The bending axis of a robot's wrist is driven from one side: a belt pulley on the outside has to turn a reducer's wave generator on the far side of the hand. This rod joins them.

Positions along the bending axis, from the wrist's centreline towards the pulley:
- wave generator with a 6 mm square bore, from -32.2 to -7 mm, and an M4 set screw at -11.5 mm
- lip seal for 8 mm, from 14 to 17 mm
- needle bearing for 8 mm without an inner ring, from 47 to 55 mm
- pulley with a 6 mm square bore, 68.5 to 77.5 mm, set with retaining compound
- a cover at 80.5 mm

The rod is pushed in last, from the pulley side, through seal and needles. It turns at 5,200 rpm with 0.62 N m at peak. One per robot, 1,500 robots a year.

Needles run straight on the rod, so it has to be hard and smooth. Hardened, ground 8 mm bar is both, and only its two ends remain to be worked.

Each end gets a square 5.9 mm across its flats, 25 mm long for the generator and 9 mm for the pulley. The corners at the pulley are what is left of the round bar, and those at the generator are rounded to 7.35 mm, so nothing stands out beyond 8 mm and the rod passes through needles and seal. A key would need a keyseat and could not go in last.

The squares are 0.1 mm smaller than their bores, so that they slide together blind. The set screw takes up that play in the generator, and the compound does so in the pulley. At 0.62 N m a square sees about 15 MPa. The rod is 109.5 mm long and ends flush with the pulley.

The long square goes through the seal first. With sharp edges, and a sharp step of 1.05 mm where its flats end, it could cut the lip. Its corners therefore have a radius of 1.2 mm and the step has one of 0.5 mm, both polished.

The same square has to find its bore blind, with 0.05 mm a side. A chamfer of 0.4 mm on the round bar would reach in only to 7.2 mm diameter and miss the flats. The end is rounded by 0.5 mm all round instead, which brings it down to 4.9 mm across the flats and 6.35 mm over the corners. This rounding meets the seal before all else, so it is polished too.

The model, in build123d:

```python
"""A5 rod."""

import math
from typing import NamedTuple
from build123d import *

class Turned(NamedTuple):
    """A piece of revolution about z. Steps and grooves are (diameter, from, to)."""

    outer: list
    inner: list = ()
    grooves: list = ()
    edge: float = 0.5


def polar(r, angle):
    return r * math.cos(math.radians(angle)), r * math.sin(math.radians(angle))


def circle_of(pcd, count, start=0.0, spread=(0,)):
    return tuple(polar(pcd / 2, start + 360 * k / count + a) for k in range(count) for a in spread)


HERE = Location()


class Wave(NamedTuple):
    """Strain wave unit with a crossed roller bearing: the flange seats on z = 0, the output looks up."""

    name: str
    ratio: int
    flange: tuple  # diameter, thickness
    pcd: float
    screw: int
    count: int
    body: tuple  # diameter, depth
    nose: tuple  # diameter, height
    output: tuple
    output_spots: tuple
    output_screw: int
    hub: tuple  # diameter, lower end
    grams: int

    def flange_spots(self):
        return circle_of(self.pcd, self.count, 180 / self.count)


CHEEK_PCD, CHEEK_SPREAD = 48, 11
A5_GEAR = Wave("strain wave reducer, flat unit 20 with input bearing, 80 to 1, 24 N m", 80, (80, 6), 70, 3, 8, (60, 7.5), (63, 13), (57, 14), circle_of(CHEEK_PCD, 4, 45, (-CHEEK_SPREAD, CHEEK_SPREAD)), 4, (16, -21), 520)
ROD = 8
ROD_SQUARE = 6
SQUARE_PLAY = 0.1  # off the A5 rod's squares; the set screw takes it up in the wave generator, and retaining compound in the pulley
SQUARE_CORNER, SEAL_ROUND = 1.2, 0.5  # polished radii where the A5 rod passes its seal: of the long square's corners; of its end and of the step behind it
A5_SEAT = 28
WRIST_PULLEY = 9
OUTER_ROW = 68.5
OUTER_CLIP = OUTER_ROW + WRIST_PULLEY
A5_ROD = Turned([(ROD, -A5_SEAT - 4, OUTER_CLIP)], edge=0.4)


def outline(points, at=HERE):
    """A face through points (x, y) or (x, y, corner radius)."""
    clockwise = sum(a[0] * b[1] - a[1] * b[0] for a, b in zip(points, [*points[1:], points[0]])) < 0
    face = Face(Wire.make_polygon([(p[0], p[1], 0) for p in points[:: -1 if clockwise else 1]]))
    for x, y, *radius in points:
        if radius and radius[0]:
            face = face.fillet_2d(radius[0], [min(face.vertices(), key=lambda v: math.hypot(v.X - x, v.Y - y))])
    return (face if face.normal_at().Z > 0 else -face).moved(at)


def half_section(points):
    """A face through points (radius, z), to revolve about z."""
    return outline(points, Plane.XZ.location)


def block(x0, x1, y0, y1, z0, z1, at=HERE):
    return Solid.make_box(abs(x1 - x0), abs(y1 - y0), abs(z1 - z0), Plane(origin=(min(x0, x1), min(y0, y1), min(z0, z1)))).moved(at)


def contour(steps, edge, side=1):
    """Points (radius, z) along turned steps, with their outer edges broken. side -1: a bore."""
    points = []
    for k, (d, z0, z1) in enumerate(steps):
        for z, way, other in ((z0, 1, k - 1), (z1, -1, k + 1)):
            rise = side * (d - steps[other][0]) / 2 if 0 <= other < len(steps) else 10
            c = round(min(edge, 0.4 * rise, 0.4 * (z1 - z0)), 1) if rise > 0 and d else 0
            points += [(d / 2 - side * c, z), (d / 2, z + way * c)][::way] if c else [(d / 2, z)]
    return points


def turned(piece):
    """The half section of a turned piece."""
    inner = contour(piece.inner or [(0, piece.outer[0][1], piece.outer[-1][2])], piece.edge, -1)
    face = half_section(contour(piece.outer, piece.edge) + inner[::-1])
    for d, z0, z1 in piece.grooves:
        face = (face - half_section([(d / 2, z0), (d, z0), (d, z1), (d / 2, z1)])).faces()[0]
    return face


def squared(z0, z1):
    """What the four flats of a square take off a rod."""
    return [block((ROD_SQUARE - SQUARE_PLAY) / 2, ROD, -ROD, ROD, z0, z1, Rot(0, 0, 90 * k)) for k in range(4)]


A5_ROD_SQUARES = [(A5_ROD.outer[0][1] - 1, -A5_SEAT - A5_GEAR.hub[1]), (OUTER_ROW, OUTER_CLIP + 1)]


def shaft(piece, *cuts):
    with BuildPart() as part:
        revolve(turned(piece), Axis.Z)
        add(list(cuts), mode=Mode.SUBTRACT)
    return part.part


def rounded_square(z0, z1):
    """The square for the wave generator, with its corners and its lower end rounded."""
    half = (ROD_SQUARE - SQUARE_PLAY) / 2
    plan = [(i * half, j * half, SQUARE_CORNER) for i, j in ((1, 1), (-1, 1), (-1, -1), (1, -1))]
    with BuildPart() as square:
        add(Solid.extrude(outline(plan, Pos(0, 0, z0)), (0, 0, z1 - z0)))
        fillet(square.faces().sort_by(Axis.Z)[0].edges(), SEAL_ROUND)
    return square.part


def make_a5_rod():
    """The round bar ends at the step, which is rounded before the long square joins it."""
    bar = shaft(A5_ROD, block(-ROD, ROD, -ROD, ROD, *A5_ROD_SQUARES[0]), *squared(*A5_ROD_SQUARES[1]))
    square = rounded_square(A5_ROD.outer[0][1], A5_ROD_SQUARES[0][1] + 1)
    with BuildPart() as part:
        add(bar)
        fillet(part.faces().sort_by(Axis.Z)[0].edges(), SEAL_ROUND)
        add(square)
    return part.part


result = make_a5_rod()
```
